- Job: the upright wall round the operator's console, at the front of a benchtop screwdriving robot.
- Datum: the base's front face, its top and its centreline. The base is 620 mm wide and 106 mm high; the wall continues its sides and underside flush.
- Above lies a panel of 1.5 mm steel, 620 mm wide. Its top runs level for 14 mm ahead of the base, then falls at 45° until 90 mm ahead. Its front corners have a radius of 26.5 mm in plan.
- A floor closes the underside from within.
- Each side meets a block whose outer face lies 308.5 mm from the centreline, with M4 threads 11 mm ahead and 31 and 71 mm down.
- It carries the panel, 0.6 kg of switches and screen, and leaning hands.
- It needs a place for an M4 earth stud.
- 200 a year.

The blocks stand 1.5 mm inside the base's sides, so 1.5 mm sheet comes out flush. I choose DC01 steel: it bends and welds easily, and the panel above is steel too.

The wall is one U, about 775 mm long when flat. It is cut by laser with its sloping upper edge and holes, then rolled at two corners to 26.5 mm outside. No mould is needed for 200 a year.

The upper edge follows the panel's underside. At the front the panel's top is 76 mm down and its sheet takes 2.1 mm measured upright, so the front wall is 106 − 78.1 = 27.9 mm high. Round each corner the edge falls with the slope, so panel and wall meet without a wedge of daylight and can be welded from inside.

Two 5 mm holes on each side pass the M4 screws. A 4 mm hole in the right side, 38 mm ahead and 88 mm down, takes the earth stud, well below the fixing screws.

CAD program (CadQuery, mm):

```python
"""Console skirt. x is counted from the base's centreline and z from its top; y = 0 lies 418 mm behind the base's front face, and ahead is -y."""

import math
import cadquery as cq

BASE_H = 106
BASE_HALF = 310
BASE_FRONT = -418
CONSOLE_SCREW_Y = -429
CONSOLE_SCREW_Z = (-31, -71)
CONSOLE_SCREW_D = 5
SHEET = 1.5
CONSOLE_KNEE, CONSOLE_FRONT, CONSOLE_SLOPE, CONSOLE_R = -432, -508, 45, 26.5
STUD_D = 4
CONSOLE_EARTH = (-456, -88)


def under_panel(y):
    """Height of the console panel's underside."""
    a = math.radians(CONSOLE_SLOPE)
    return min(-SHEET, (y - CONSOLE_KNEE) * math.tan(a) - SHEET / math.cos(a))


def skirt_side():
    """Upper edge of the console's side, as (y, z) from the base to the round corner."""
    knee, corner = CONSOLE_KNEE + SHEET * math.tan(math.radians(CONSOLE_SLOPE / 2)), CONSOLE_FRONT + CONSOLE_R
    return [(BASE_FRONT, -SHEET), (knee + 0.7, -SHEET), (knee - 0.5, under_panel(knee - 0.5)), (corner, under_panel(corner))]


def skirt_corner(angle):
    return under_panel(CONSOLE_FRONT + CONSOLE_R * (1 - math.sin(math.radians(angle))))


def side_holes(points, d):
    """Cutters through the right side, at (y, z)."""
    return cq.Workplane("YZ", origin=(BASE_HALF, 0, 0)).pushPoints(points).circle(d / 2).extrude(-SHEET)


cx, cy = BASE_HALF - CONSOLE_R, CONSOLE_FRONT + CONSOLE_R
inner = CONSOLE_R - SHEET
half = math.sqrt(0.5)

# rolled corner
corner = (
    cq.Workplane("XY", origin=(cx, cy, -BASE_H))
    .moveTo(CONSOLE_R, 0)
    .threePointArc((CONSOLE_R * half, -CONSOLE_R * half), (0, -CONSOLE_R))
    .lineTo(0, -inner)
    .threePointArc((inner * half, -inner * half), (inner, 0))
    .close()
    .extrude(BASE_H)
)

# its upper edge follows the slope
sections = []
for angle in range(-10, 101, 10):
    turn = math.radians(angle)
    plane = cq.Plane(
        origin=(cx, cy, 0),
        xDir=(math.cos(turn), -math.sin(turn), 0),
        normal=(-math.sin(turn), -math.cos(turn), 0),
    )
    low = skirt_corner(angle)
    sections.append(cq.Workplane(plane).center(CONSOLE_R - 1, (low + 5) / 2).rect(6, 5 - low).val())
corner = corner.cut(cq.Workplane(obj=cq.Solid.makeLoft(sections)))

side = (
    cq.Workplane("YZ", origin=(BASE_HALF - SHEET, 0, 0))
    .polyline([(BASE_FRONT, -BASE_H), *skirt_side(), (cy, -BASE_H)])
    .close()
    .extrude(SHEET)
)
front = cq.Workplane("XY", origin=(0, CONSOLE_FRONT, -BASE_H)).box(
    cx, SHEET, skirt_corner(90) + BASE_H, centered=False
)

result = (
    corner.union(side)
    .union(front)
    .cut(side_holes([(CONSOLE_SCREW_Y, z) for z in CONSOLE_SCREW_Z], CONSOLE_SCREW_D))
    .mirror("YZ", union=True)
    .cut(side_holes([CONSOLE_EARTH], STUD_D))
)
```
